In a closed steel box under a three-pole circuit breaker, cranks pass the drive's motion on to the poles. Each crank turns on a fixed pin that is held by two supports, one on each side. This is the support.

- It stands between the box's floor and its deck, 235 mm apart, and props the deck against 1.5 kN.
- Pin: 15.94 mm in diameter, horizontal, 120 mm above the floor. Both supports of a pair must hold it in line.
- Along the pin, from the crank's middle, the crank ends at 94 mm and the pin's retaining clip sits at 106 mm. Leave about 1 mm free on each side for welding scatter.
- Worst load on the pin's seat: 6.7 kN horizontally, across the pin, with 4.4 kN vertically. 10,000 operations.
- Any support may have to take a heater's M5 screw in its outer face, 92 mm above the floor, straight below the pin.
- Condensation, -30 to +40 °C.
- 2400 a year.

Between crank and clip there are 12 mm, less 1 mm on each side, so a flat bar 10 mm thick fits. It is sawn to 235 mm and welded to floor and deck. One bar thus props the deck and carries the pin.

The horizontal force bends it near mid-height, where the hole is. At 32 mm wide, the section there has 10 x (32³ - 16³) / (6 x 32) = 1490 mm³. With both ends held by their welds, the stress is 6700 x 235 / 8 / 1490 = 132 MPa. If the ends gave way like hinges it would double to 264 MPa, more than S235 can bear, so the bar is S355.

The pin presses on its hole with 8 kN / (16 x 10 mm²) = 50 MPa.

The 16 mm holes of a pair are reamed together after welding, because the welds pull the posts out of line. Every post has the tapped M5 hole, so there is only one kind to make and fit.

The part in OpenSCAD (millimetres):

```openscad
// Pivot post. Props the deck and carries one end of a crank's pin.
// Drawn lying down: y runs up from the box's floor, z along the pin.

$fn = 96;

PIN_D = 16;
STAND_H = 750;
BOX_H = 250;
BOX_T = 5;
DECK_T = 10;
BOX_FLOOR = STAND_H + BOX_T;
BOX_ROOM = BOX_H - BOX_T - DECK_T;
CRANK_Z = 875;
POST_W = 32;
POST_T = 10;
HEATER_Z = 847;
HEATER_D = 5;
eps = 0.01;

module bore(d, y) {
    translate([0, y, -POST_T / 2 - eps])
        cylinder(d = d, h = POST_T + 2 * eps);
}

difference() {
    translate([-POST_W / 2, 0, -POST_T / 2])
        cube([POST_W, BOX_ROOM, POST_T]);
    bore(PIN_D, CRANK_Z - BOX_FLOOR);
    bore(HEATER_D, HEATER_Z - BOX_FLOOR);
}
```
